Both ends of a robot's steel box beam are open and have to be closed, for looks and to keep fingers and dirt out.

- Tube: 127 x 76.2 mm outside, wall 4.76 mm, outer corners 7 mm. The inside is as rolled and varies a little.
- At one end a welded foot covers the tube's lower 76.2 mm wall, so of the two narrow walls only the upper can be reached from outside. The foot runs on 10 mm beyond the tube's end, its top level with the tube's underside. Both ends shall take the same piece.
- That upper wall has two countersunk M4 holes, 12 mm from the tube's end and 28 mm apart.
- Nothing may stand out beyond the tube's sides.
- No load but a knock.
- 800 a year.

With screws in one wall only, the cap has to be held on one side and merely guided on the other. It is 1.9 mm steel sheet, laser-cut to the tube's outline but for the lower edge, with two tabs bent back into the tube.

The upper tab lies against the wall with the holes. It has two M4 press nuts, so the screws go in from outside and nobody has to hold a nut inside the beam. The lower tab has no screws and stands 1.5 mm off its wall. That play lets the cap enter a tube that is rolled a little small. At the foot's end the play alone is not enough: a face as high as the tube, 127 mm, has no gap to the foot below it, so that paint or a small tube keeps the cap out. The face's lower edge is therefore cut back by 2 mm, which is more than the play, to a height of 125 mm; it still covers 2.8 mm of the wall's end. As both ends take the same piece, the other end shows 2 mm of its lower wall too. A weld between foot and tube end has room only in the notch at the lower tab, 49.8 mm wide; the gap beside it has to stay free.

Each tab is 46 mm wide and reaches 20 mm into the tube, far enough to carry the nuts 12 mm from the end. Slits beside the bends keep the face flat where the sheet starts to turn. Powder coating finishes it.

CAD program (FreeCAD, mm):

```python
"""Strip cap. The tube lies below z = 0; +x is up on the robot, toward the wall with the screws."""

import math
import FreeCAD as App
import Part
from FreeCAD import Vector

THIN = 1.9
PRESS_NUT = {4: (5.5, 7, 3.2), 5: (6.5, 8, 4)}
CAP_TAB, CAP_SCREW_IN, CAP_SCREW_GAP = 46, 12, 28
CAP_PLAY = 1.5  # the cap is so much narrower over its tabs than the raw tube inside; the screws draw the upper tab to its wall, and the lower keeps the play
CAP_FOOT_GAP = 2  # from the face's lower edge to the foot; more than the play, so that the foot never keeps the cap out
Y_BEAM_W = 76.2
Y_BEAM_H = 127
Y_BEAM_WALL = 4.763
Y_BEAM_R = 7


def line(a, b):
    return Part.LineSegment(a, b).toShape()


def arc(a, b, c):
    return Part.Arc(a, b, c).toShape()


def rounded(x0, x1, y0, y1, radius, length):
    """Extrudes a rectangle with round corners."""
    box = Part.makeBox(x1 - x0, y1 - y0, length, Vector(x0, y0, 0))
    return box.makeFillet(radius, [e for e in box.Edges if e.BoundBox.ZLength > length / 2])


def notch(s, tab, w, t):
    """The opening in the face around a tab, with a round-ended relief slit at each end of the bend."""
    x = s * (tab - 2.5 * t)
    tip = s * (tab - 3 * t)
    y0 = CAP_TAB / 2
    y1 = y0 + t
    ym = y0 + t / 2
    outline = Part.Wire([
        line(Vector(s * w, -y1, 0), Vector(x, -y1, 0)),
        arc(Vector(x, -y1, 0), Vector(tip, -ym, 0), Vector(x, -y0, 0)),
        line(Vector(x, -y0, 0), Vector(x, y0, 0)),
        arc(Vector(x, y0, 0), Vector(tip, ym, 0), Vector(x, y1, 0)),
        line(Vector(x, y1, 0), Vector(s * w, y1, 0)),
        line(Vector(s * w, y1, 0), Vector(s * w, -y1, 0)),
    ])
    return Part.Face(outline).extrude(Vector(0, 0, t))


def fold(s, tab, t):
    """A tab with its bend, from the face down into the tube."""
    def p(x, z):
        return Vector(s * x, -CAP_TAB / 2, z)

    root = tab - 2.5 * t
    bend = tab - 2 * t
    end = -CAP_SCREW_IN - 8
    k = math.sqrt(0.5)
    outline = Part.Wire([
        line(p(root, 0), p(root, t)),
        line(p(root, t), p(bend, t)),
        arc(p(bend, t), p(bend + 2 * t * k, -t + 2 * t * k), p(tab, -t)),
        line(p(tab, -t), p(tab, end)),
        line(p(tab, end), p(tab - t, end)),
        line(p(tab - t, end), p(tab - t, -t)),
        arc(p(tab - t, -t), p(bend + t * k, -t + t * k), p(bend, 0)),
        line(p(bend, 0), p(root, 0)),
    ])
    return Part.Face(outline).extrude(Vector(0, CAP_TAB, 0))


def beam_cap(w, h, wall, r, screwed, gap=0):
    """Closes a tube's end at z = 0; two tabs, across x, reach into the tube. Where only one is screwed, the other has all the play. gap: how far the face is cut back at its -x edge."""
    tabs = {s: w / 2 - wall - (CAP_PLAY / len(screwed) if -s in screwed else 0) for s in (-1, 1)}
    cap = rounded(gap - w / 2, w / 2, -h / 2, h / 2, r, THIN)
    for s, tab in tabs.items():
        cap = cap.cut(notch(s, tab, w, THIN))
        cap = cap.fuse(fold(s, tab, THIN)).removeSplitter()
    # For press nuts.
    for s in screwed:
        for y in (-1, 1):
            place = Vector(s * tabs[s], y * CAP_SCREW_GAP / 2, -CAP_SCREW_IN)
            cap = cap.cut(Part.makeCylinder(PRESS_NUT[4][0] / 2, THIN, place, Vector(-s, 0, 0)))
    return cap


result = beam_cap(Y_BEAM_H, Y_BEAM_W, Y_BEAM_WALL, Y_BEAM_R, (1,), CAP_FOOT_GAP)
Part.show(result)
```
